This lid closes the battery pack of a small flying toy for good, so that children can't reach the lithium cell. The PP case measures 27.0 × 44.8 mm outside and 25.5 × 43.3 mm inside at its rim. The toy's floor lies 0.7 mm above the rim when the pack is in. A power plug stands up through the lid on the long centre line, 19.2 mm ahead of the case's middle. Its body is 4.9 × 3.5 mm, with a key 1 mm wide that reaches 2.25 mm forward of its centre, and it needs a little play to find its socket. Below the lid the plug has a head of 5.9 × 4.5 mm that must not pull through. Soft foam on the cell presses lightly from inside. Allow for 100,000 a year and drops onto hard floors.

A pack that must never open needs no clips or screws, so the lid is PP like the case and is welded on ultrasonically. The plate covers the whole rim and is 0.7 mm thick, which fills the height under the toy's floor.

A lip 0.6 mm deep enters the case. Its tip should find its own way in, so it measures 25.2 × 43.0 mm, which leaves 0.15 mm on each side. With only 0.04 mm there the lip could stand on the rim instead, because two PP mouldings of this length can differ by more. Above the tip the lip widens to overlap the case's wall by 0.2 mm on each side. That overlap melts and shears into the wall during welding, which seals PP better than two flat faces would. The case needs backing from outside meanwhile, or its thin walls would spread.

The opening for the plug is 5.2 × 3.8 mm, with a slot for the key. This leaves about 0.14 mm around the body, while the larger head stays trapped below. The lip is left out in front of the plug, where the head needs the space.

The part in FreeCAD (millimetres):

```python
"""Battery lid. Welded on the case in a shear joint, which its bevelled lip starts; it holds the plug, with play enough to find its socket.

Ahead is -y and up is +z. The case's middle lies at x = 0, y = -0.8, and its rim at z = 12.6.
"""

import FreeCAD as App
import Part
from FreeCAD import Vector

GAP = 0.15                                         # between mouldings that nest
RIM_Z = 13.3                                       # underside of the toy's floor
CELL = (25, 35, 7.5)
CELL_PLAY = 0.3
CELL_SWELL = 0.8
CELL_Y = 3.1
PACK_WALL, PACK_LIP = 0.7, 0.6                     # the closed pack plugs in from below and is charged outside the toy
PACK_MOUTH, PACK_SHEAR = -0.06, 0.2                # the case's wall at its rim, and how far the lid's lip melts into it on each side
PACK_X, PACK_Y = CELL[0] / 2 + CELL_PLAY, (-22.5, CELL_Y + CELL[1] / 2 + CELL_PLAY)      # its inside
PACK_Z = (RIM_Z - PACK_WALL - CELL_SWELL - CELL[2], RIM_Z - PACK_WALL)
POWER_SOCKET = dict(pitch=2.0, size=(5.9, 4.5, 6), pin=1, hole=1.3, head=2)      # A30 type, 1 mm round pins; the housing's sizes are estimated
POWER_AT = (0, -20)


def outline(points, blends):
    """A closed outline whose corners are blended over the given lengths; 0 leaves a corner sharp."""
    points, edges = [Vector(*p) for p in points], []
    ends = [[p + (q - p).normalize() * min(blend, 0.46 * (q - p).Length) for q in (points[k - 1], points[(k + 1) % len(points)])]
            for k, (p, blend) in enumerate(zip(points, blends))]
    for k, (a, b) in enumerate(ends):
        if blends[k]:
            curve = Part.BezierCurve()
            curve.setPoles([a, points[k], b])
            edges.append(curve.toShape())
        edges.append(Part.LineSegment(b, ends[(k + 1) % len(ends)][0]).toShape())
    return Part.Wire(edges)


def block(x, y, z):
    """A block between the pairs x, y and z."""
    (x0, x1), (y0, y1), (z0, z1) = sorted(x), sorted(y), sorted(z)
    return Part.makeBox(x1 - x0, y1 - y0, z1 - z0, Vector(x0, y0, z0))


def about(middle, size):
    return middle - size / 2, middle + size / 2


def pack_plan(grow, z):
    """The outline of the pack's inside, grown all round."""
    (y0, y1), x = PACK_Y, PACK_X + grow
    return outline([(-x, y0 - grow, z), (x, y0 - grow, z), (x, y1 + grow, z), (-x, y1 + grow, z)], [0.5 + 0.55 * grow] * 4)


rim, (w, d, _) = PACK_Z[1], POWER_SOCKET["size"]
tip, land = rim - PACK_LIP, PACK_MOUTH + PACK_SHEAR

lid = Part.makeLoft([pack_plan(PACK_MOUTH - GAP, tip), pack_plan(land, tip + PACK_SHEAR), pack_plan(land, rim)], True, True)      # the tip enters freely
lid = lid.cut(block(about(0, 2 * (PACK_X - 0.1 - PACK_WALL)), (PACK_Y[0] + 0.1 + PACK_WALL, PACK_Y[1] - 0.1 - PACK_WALL), (rim - 1, rim + 1)))
lid = lid.cut(block(about(0, w + 2), about(POWER_AT[1], d + 2), (rim - 1, rim + 1)))
lid = lid.fuse(Part.Face(pack_plan(PACK_WALL, rim)).extrude(Vector(0, 0, PACK_WALL)))

opening = block(about(POWER_AT[0], w - 1 + 2 * GAP), about(POWER_AT[1], d - 1 + 2 * GAP), (rim, rim + PACK_WALL))
notch = block(about(POWER_AT[0], 1 + 2 * GAP), about(POWER_AT[1] - d / 2 + 0.5, 1.2), (rim, rim + PACK_WALL))
lid = lid.cut(opening.fuse(notch).removeSplitter())

result = lid.removeSplitter()
Part.show(result)
```
